Three rests, equally spaced round the inside of an autoclave's chamber of 454 mm bore, carry a loose round plate on which the load stands, and guide it as it is lowered in by hand from above. The plate is 390 mm in diameter and 3 mm thick; with its underside as datum, two temperature probes end 20 mm higher at a radius of 206.5 mm, 8° and 17° to one side of one of the rests, and the plate must never strike them, while a circle of at least 400 mm has to stay open for baskets. The load presses on the plate with 300 N and the plate weighs 2.7 kg, and badly placed glassware can put nearly all of it, 326 N, on one rest, in hot water and steam at up to 138 °C; 900 rests are needed a year.

One laser-cut piece of 15 mm 316L plate does both jobs, as a ledge and as a guide. The guide's upright edge stands at radius 202 mm and reaches 30 mm above the ledge, past the probes' height. Three of them leave a 404 mm circle, and pushed as far as it will go between them the plate still stops about 1 mm short of the probes. Above the edge a ramp leans back for 40 mm right to the wall, so a plate lowered off centre slides inward. Stopped 2 mm short of the wall, the ramp would end in a flat that catches a plate held right against the wall. The weld over the ramp's thin top is ground to the same slope, so that no bead catches the plate either.

The ledge is 30 mm deep, from radius 172 to 202 mm. With the plate pushed right away from it, about 9 mm still lies on the ledge. The underside slopes, so the rest grows from 12.5 mm high at its tip to 25 mm below the ledge at the wall, where bending is greatest. Under 326 N at the tip the ledge sees 326 × 30 / 934 = 10.5 MPa. The rest is welded to the wall and electropolished.

The part in OpenSCAD (millimetres):

```openscad
// Plate rest, drawn lying flat: x is the distance from the chamber's axis,
// y the height above the ledge, where the plate's underside lies.

$fn = 96;

BORE = 454;
R_IN = BORE / 2;
HEAVY_T = 15;  // thickness of the plate it is cut from
REST_GUIDE = 202;
REST_LEDGE = 172;
REST_DROP = 25;
REST_RAMP = [30, 70];

wall = sqrt(pow(R_IN, 2) - pow(HEAVY_T, 2) / 4);

module rest() {
    linear_extrude(height = HEAVY_T)
        polygon([
            [wall, -REST_DROP],
            [wall, REST_RAMP[1]],  // the ramp runs out here, with no flat to catch the plate; grind the weld to its slope
            [REST_GUIDE, REST_RAMP[0]],
            [REST_GUIDE, 0],
            [REST_LEDGE, 0],
            [REST_LEDGE, -REST_DROP / 2]
        ]);
}

rest();
```
